A tracked outdoor robot carries its battery low in the hull. This part keeps the pack from sliding while a separate strap holds it down.

- Pack: 250 × 180 mm base, 180 mm high, 11 kg, bottom edges rounded 4 mm. It is lifted straight up and out by hand.
- Floor beneath: flat 2 mm mild steel sheet, coated after the hull is finished. No hole or screw may go through it here.
- Strap: crosses the middle of the pack, 50 mm wide. The inner faces of its legs stand 133 mm either side of the pack's centre.
- Load: the robot works on 25° slopes, so the pack pushes sideways with 11 × 9.81 × sin 25° = 46 N, plus jolts.
- Damp air and some water on the floor.
- 120 a year.

The pack only needs a low fence, since the strap holds it down. I fold a pan from 1.5 mm DC01 with walls 25 mm high. Inside it measures 252 × 182 mm, so the pack drops in with 1 mm of play all round. The bends have a 1.5 mm inside radius, less than the pack's 4 mm edge, so the pack sits flat on the base. Outside, the pan is 255 mm long and clears each strap leg by 5.5 mm.

With no screws allowed through the floor, the pan is welded to it. Welds round the outside would lie close to the strap legs, so I cut two windows of 85 × 130 mm in the base and weld along their edges. The weld must stay below the base's top face, or the pack rocks. A 30 mm web between the windows and 27.5 mm borders carry the pack. Left open, the outer edge lets the water on the floor creep into a lap 24.5 mm wide, where the coating cannot reach, and both sheets rust. So after coating I have the pan's foot and the window edges closed all round with polyurethane sealant, a bead of 1.7 m in all. In the windows it stays below the base's top face, as the weld does. Laser cutting and four folds need no special tools at 120 a year.

The model, in CadQuery:

```python
"""Battery tray."""

from math import cos, radians, sqrt, tan
import cadquery as cq

SEAM = 0.4  # root gap of a welded corner; the bead that fills it is left out
LIGHT_T = 1.5
BATTERY_W = 250
BATTERY_L = 180


def folded_wall(plane, reach, length, deep, t, r):
    """One wall and its bend, at distance reach from the middle of the pan."""
    outer = r + t
    x = reach - outer  # centre of the bend
    s = sqrt(0.5)
    back = t * tan(radians(45)) + SEAM / 2 / cos(radians(45))
    bend = (
        cq.Workplane(plane)
        .moveTo(x, 0)
        .threePointArc((x + outer * s, outer - outer * s), (reach, outer))
        .lineTo(reach - t, outer)
        .threePointArc((x + r * s, outer - r * s), (x, t))
        .close()
        .extrude(length / 2 - outer - t, both=True)
    )
    flat = (
        cq.Workplane(plane)
        .moveTo(reach - t / 2, (outer + deep) / 2)
        .rect(t, deep - outer)
        .extrude(length / 2 - back, both=True)
    )
    return bend.union(flat)


def open_box(w, h, deep, t):
    """A folded pan that stands on z = 0."""
    pan = cq.Workplane("XY").box(w - 4 * t, h - 4 * t, t, centered=(True, True, False))
    for plane, reach, length in [("XZ", w / 2, h), ("YZ", h / 2, w)]:
        wall = folded_wall(plane, reach, length, deep, t, t)
        pan = pan.union(wall).union(wall.rotate((0, 0, 0), (0, 0, 1), 180))
    return pan


# the tray is welded down along these windows; they and its foot are sealed after coating
windows = (
    cq.Workplane("XY")
    .rarray(BATTERY_W / 2 - 10, 1, 2, 1)
    .box(BATTERY_W / 2 - 40, BATTERY_L - 50, LIGHT_T, centered=(True, True, False))
    .edges("|Z")
    .fillet(12)
)

tray = open_box(BATTERY_W + 5, BATTERY_L + 5, 25, LIGHT_T).cut(windows)

result = tray
```
